At the end of each drone arm a case has to carry the motor, house its speed controller and take away the controller's heat; that makes 960 a year, for dust, rain and spray. The datum is where the motor's axis crosses that of the 45 mm arm tube, x outward: a clamp cap pulls up from below with M5 screws at (±28, ±28), a 5 mm lid with the motor closes the top 50 mm up, its 9.5 mm screw heads hanging 2.75 mm inside on a 66 mm circle at 45° to the arm, and a lamp begins at x = 61. The controller is 78 × 42 × 20 mm with plugs 14 mm longer, carries about 75 A in a loaded hover, and gets its leads from a 24 mm hole in the tube's top at x = 32; the motor lifts with 343 N and twists with 14 N·m.

Heat decides the material: 6061-T6, milled from solid, so the controller is bonded to metal that stands in the propeller's wash. Three grooves along each side add cooling surface.

The case is 153 × 66 mm and sits on the tube with a half-round saddle. Its split face is 0.3 mm short, so the cap grips the tube first. Inward of the saddle it overhangs the tube with 0.5 mm to spare.

The pocket floor is 26 mm up, 3.5 mm above the tube. The pocket is 57 mm wide because the motor's screw heads reach 28.1 mm from the middle. That leaves 4.5 mm walls, 2.5 mm behind the grooves.

A 22 mm hole at x = 32 brings the leads up. Water that follows them leaves through two 5 mm drains beside the controller. M5 threads 15 mm deep take the cap and M4 threads the lid.

The part in OpenSCAD (millimetres):

```openscad
// Controller case. Sits on the tube's end, holds the speed controller and is its heat sink.

$fn = 96;
eps = 0.01;

function pitch(d) = lookup(d, [[3, 0.5], [4, 0.7], [5, 0.8], [6, 1], [8, 1.25]]);  // ISO metric coarse
branch_d = 45;
case_in = -93;
case_out = 60;
case_w = 66;
case_top = 50;
case_corner = 5;
saddle_in = -55;
overhang_z = 23;
split = 0.3;
// it also takes the heads of the motor screws
pocket_in = -84;
pocket_out = 53;
pocket_w = 57;
pocket_z = 26;
pocket_corner = 10;
// in the pocket's floor, beside the controller
case_drain_d = 5;
case_drains = [for (s = [-1, 1]) [-65, s * 24.5]];
// cooling ribs
case_grooves = [28, 35, 42];
case_groove_w = 3;
case_groove_depth = 2;
lead_hole_x = 32;
lead_hole_d = 22;
clamp_screws = [for (x = [-28, 28], y = [-28, 28]) [x, y]];
clamp_thread = 15;
plate_screws = [for (x = [case_in + 5.5, case_out - 5.5], y = [-27.5, 27.5]) [x, y]];
plate_thread = 9;


// A blind thread down from the origin, with its core hole three pitches deeper.
module tapped(d, depth) {
    translate([0, 0, -depth])
        cylinder(d = d, h = depth + eps);
    translate([0, 0, -depth - 3 * pitch(d)])
        cylinder(d = d - pitch(d), h = depth + 3 * pitch(d));
}

module rounded_outline(x_in, x_out, w, corner) {
    translate([(x_in + x_out) / 2, 0])
        offset(r = corner)
            square([x_out - x_in - 2 * corner, w - 2 * corner], center = true);
}

module case_outline() {
    rounded_outline(case_in, case_out, case_w, case_corner);
}

module pocket_outline() {
    rounded_outline(pocket_in, pocket_out, pocket_w, pocket_corner);
}


difference() {
    translate([0, 0, split])
        linear_extrude(case_top - split)
            case_outline();

    translate([saddle_in - case_w, -case_w / 2 - eps, 0])
        cube([case_w, case_w + 2 * eps, overhang_z]);

    rotate([0, 90, 0])
        cylinder(d = branch_d, h = -2 * case_in, center = true);

    translate([0, 0, pocket_z])
        linear_extrude(case_top)
            pocket_outline();

    for (s = [-1, 1], z = case_grooves)
        translate([0, s * case_w / 2, z + case_groove_w / 2])
            cube([-2 * case_in, 2 * case_groove_depth, case_groove_w], center = true);

    translate([lead_hole_x, 0, 0])
        cylinder(d = lead_hole_d, h = case_top + eps);

    for (p = case_drains)
        translate(p)
            cylinder(d = case_drain_d, h = case_top + eps);

    for (p = clamp_screws)
        translate([p.x, p.y, split])
            rotate([180, 0, 0])
                tapped(5, clamp_thread);

    for (p = plate_screws)
        translate([p.x, p.y, case_top])
            tapped(4, plate_thread);
}
```
